When a tool is unclamped, an air chamber must empty straight into a silencer instead of back through its hose, and this body houses the valve for that, at up to 10 bar and in coolant mist. Measured from the face on which the exhaust seat's 24 mm hexagon bears, the seat has a 2 mm O-ring on an 18.2 mm neck from 1 to 4.15 mm, a G1/2 thread to 11.5 mm and a 13 mm nose to 28 mm; on the nose sits a rubber poppet, 5 mm thick with a 19.3 mm lip that must press lightly on the wall, and it lifts 3 mm to shut the inlet. The chamber's R3/8 nipple carries the block, square to the seat and 20 mm from that face, and the hose's R3/8 elbow enters opposite the seat; make 3,000 a year.

Seat, poppet and inlet share one axis, so nearly all the bores lie in line and the block can be sawn from 26 × 37 mm bar, then drilled, counterbored, reamed and tapped. The wall between the chamber and the elbow's port is flat on both sides and only 2.3 mm thick, and the points of the 19 and 15.25 mm drills, 5.7 and 4.6 mm long, would break through it; both drills stop short, and a flat-ended cutter finishes the two floors. It is 6061-T6, black anodised.

The poppet's chamber is 19 mm wide, which presses the lip in by 0.15 mm a side. It is 36 mm deep: 28 mm of seat, 5 mm of poppet and 3 mm of lift. Its end wall has an 8 mm inlet hole, which the lifted poppet covers.

The nipple's face lies 22 mm from the axis. A 12.5 mm thread then ends 9.5 mm from the axis, level with the chamber's wall, and air enters beside the 13 mm nose.

The mouth is 21.5 mm wide, so the O-ring is squeezed from 2 to 1.65 mm. The side walls there are 2.25 mm, and the hoop stress at 10 bar is 1 MPa × 21.5/(2 × 2.25) = 4.8 MPa.

The model, in OpenSCAD:

```openscad
// Exhaust block.

$fn = 96;
eps = 0.01;

// ISO 228 threads: [d, pitch, core, tapped depth of its port to ISO 1179-1]
G38 = [16.66, 1.337, 15.25, 12.5];  // G3/8
G12 = [20.96, 1.814, 19, 14.5];     // G1/2

LEAD = 1;
BLOCK_W = 26;
BLOCK_L = 53;
BLOCK_UP = 15;
BLOCK_DOWN = 22;
BLOCK_PORT = 20;
BLOCK_ROOM = 36;
INLET_D = 8;
SEAT_NECK_W = 3.15;
SEAT_MOUTH_D = 21.5;

function diameter(thread) = thread[0];
function pitch(thread) = thread[1];
function core(thread) = thread[2];
function port(thread) = thread[3];

function drill_point(d) = d / 2 / tan(59);
function core_depth(thread) =
    round((port(thread) + 1.5 * pitch(thread) + 0.15) * 10) / 10;

module bore(d, z0, z1) {
    translate([0, 0, z0])
        cylinder(d = d, h = z1 - z0);
}

// A half section of [diameter, z], revolved.
module turned(points) {
    rotate_extrude()
        polygon([for (p = points) [p[0] / 2, p[1]]]);
}

module drilled(d, deep) {
    turned([[0, -deep - drill_point(d)], [d, -deep], [d, eps], [0, eps]]);
}

module tapped(thread) {
    drilled(core(thread), core_depth(thread));
    bore(diameter(thread), -port(thread) + eps, eps);
}

module block() {
    linear_extrude(BLOCK_L)
        offset(r = LEAD) offset(delta = -LEAD)
            translate([-BLOCK_W / 2, -BLOCK_DOWN])
                square([BLOCK_W, BLOCK_DOWN + BLOCK_UP]);
}

// Seat bore with its lead-in chamfer.
module seat() {
    turned([
        [0, -eps],
        [SEAT_MOUTH_D + 2 * (LEAD + eps) * tan(30), -eps],
        [SEAT_MOUTH_D, LEAD],
        [SEAT_MOUTH_D, LEAD + SEAT_NECK_W],
        [0, LEAD + SEAT_NECK_W]
    ]);
}

difference() {
    block();
    bore(core(G12), -eps, BLOCK_ROOM);
    bore(diameter(G12), -eps, port(G12));
    seat();
    bore(INLET_D, -eps, BLOCK_L + eps);
    bore(core(G38), BLOCK_L - core_depth(G38), BLOCK_L + eps);
    bore(diameter(G38), BLOCK_L - port(G38), BLOCK_L + eps);
    translate([0, -BLOCK_DOWN, BLOCK_PORT])
        rotate([90, 0, 0])
            tapped(G38);
}
```
